In a robot joint, this part links the reducer's turning output to the next piece of the arm. It also keeps dust out and grease in.

All z values run along the axis from the next piece's shoulder toward the reducer.
- The reducer's output ring is 110 mm across, with its face at z 16 and 16 M5 threads on a 100 mm circle. It must be centred.
- The next piece has a neck with a 127 mm bore, open over z -10 to 14. The heads of the axial M5 screws stand in it under the flange, down to z -4.5. Sixteen M5 x 12 screws come in radially at z 7.5, with their heads seated at a radius of 66.9 mm. A 6 mm dowel clocks it.
- The joint's housing turns round the flange, with a bore of 142.2 mm from z 14.3.
- A cable tube with a 25 mm end is carried in the centre.
- Peak torque is 330 N m, and the tilting moment is as large.
- Two go into each robot, 200 a year.

Every interface is round and on one axis, so the flange is a turned disc in 6061-T6, made in two set-ups and drilled in a jig.

Toward the next piece it has a spigot of 126.9 mm, with 0.1 mm of play in the neck. Toward the reducer, a seat 3 mm deep centres the output ring.

Both screw circles share the same metal. The radial threads are 10.2 mm deep, so the axial screws are placed halfway between their tips. The dowel's hole is only 8 mm deep and stops short of the axial screw behind it.

The torque passes by friction. Sixteen M5 screws at 6 kN x 0.15 x 0.05 m hold 720 N m, against 330.

The collar runs 0.3 mm clear of the housing. Its groove is 2 mm wide and 138.5 mm across at the root. It takes a 1.5 mm O-ring, squeezed to 1.25 mm, under a sliding band 0.6 mm thick.

The part in CadQuery (millimetres):

```python
"""Large output flange. Centres the reducer's output and joins it to the neck of the next piece; it carries the cable tube and the running seal"""

import cadquery as cq

PITCH = {3: 0.5, 4: 0.7, 5: 0.8, 6: 1, 8: 1.25, 10: 1.5}  # ISO 261 coarse threads
TAP_DRILL = {3: 2.5, 4: 3.3, 5: 4.2, 6: 5, 8: 6.8, 10: 8.5}
CLEAR = {3: 3.4, 4: 4.5, 5: 5.5, 6: 6.6, 8: 9, 10: 11}  # ISO 273 medium
LEAD_IN = 0.5
SLIP = 0.04  # play of a spigot in its bore
COUPLING_PLAY = 0.1  # the same in a housing or its neck
BAND_SEAT, SLIDING_W, RUNNING_GAP = 1.3, 3, 0.3
COLLAR = 4.4
GLAND_W = 2
GLAND_H = 1.25
GLIDE_T = 0.6
FLANGE_Z = 0.5
SPIGOT_H = 3

d, ring_w = 147, 11
mouth_d, neck_bore, m, screws = 142.2, 127, 5, 16
coupling_z, coupling_l, dowel = 7.5, 12, (6, 14)
out_z, rim_d = 16, 116
out_d, out_pcd, out_screws, out_m = 110, 100, 16, 5
tube_seat = 25

neck_d, lap = d - 2 * BAND_SEAT, SLIDING_W + ring_w
coupling_r = neck_d / 2 - m - 0.3
# Of the thread in a spigot: the screw's length in it and two pitches.
coupling_depth = round(coupling_l - (coupling_r - neck_bore / 2) + 2 * PITCH[m], 1)
dowel_depth = dowel[1] / 2 + 1
gland_d = mouth_d - 2 * (GLIDE_T + GLAND_H)

spigot, collar, root = (neck_bore - COUPLING_PLAY) / 2, mouth_d / 2 - RUNNING_GAP, gland_d / 2
gland, seat, rim_z = lap + (COLLAR - GLAND_W) / 2, (out_d + SLIP) / 2, out_z + SPIGOT_H
tube_r, collar_top = tube_seat / 2, lap + COLLAR

flange = (
    cq.Workplane("XZ")
    .polyline([
        (tube_r, FLANGE_Z + LEAD_IN), (tube_r + LEAD_IN, FLANGE_Z),
        (spigot - LEAD_IN, FLANGE_Z), (spigot, FLANGE_Z + LEAD_IN),
        (spigot, lap), (collar - 0.3, lap), (collar, lap + 0.3),
        (collar, gland), (root, gland), (root, gland + GLAND_W), (collar, gland + GLAND_W),
        (collar, collar_top - 0.3), (collar - 0.3, collar_top),
        (rim_d / 2, collar_top), (rim_d / 2, rim_z),
        (seat + LEAD_IN, rim_z), (seat, rim_z - LEAD_IN),
        (seat, out_z), (tube_r + 0.3, out_z), (tube_r, out_z - 0.3),
    ])
    .close()
    .revolve(360, (0, 0), (0, 1))
)

# They pass between the tips of the coupling screws.
output_screws = (
    cq.Workplane("XY")
    .polarArray(out_pcd / 2, 180 / screws + 180 / out_screws, 360, out_screws)
    .circle(CLEAR[out_m] / 2)
    .extrude(out_z)
)
flange = flange.cut(output_screws)

# A tapped hole, with the tap drill's run-out below it.
outside = cq.Plane.named("YZ", origin=(neck_bore / 2 + 1, 0, coupling_z))
coupling_thread = (
    cq.Workplane(outside)
    .circle(m / 2)
    .extrude(-(coupling_depth + 1))
    .union(
        cq.Workplane(outside)
        .circle(TAP_DRILL[m] / 2)
        .extrude(-(coupling_depth + 2 * PITCH[m] + 1))
    )
)
for k in range(screws):
    flange = flange.cut(coupling_thread.rotate((0, 0, 0), (0, 0, 1), 180 / screws + 360 * k / screws))

# The radial dowel that clocks a coupling and keys it, where it leaves the spigot; half of it stands in a slot of the neck.
coupling_dowel = cq.Workplane(outside).circle(dowel[0] / 2).extrude(-(dowel_depth + 1))
flange = flange.cut(coupling_dowel)

result = flange
```
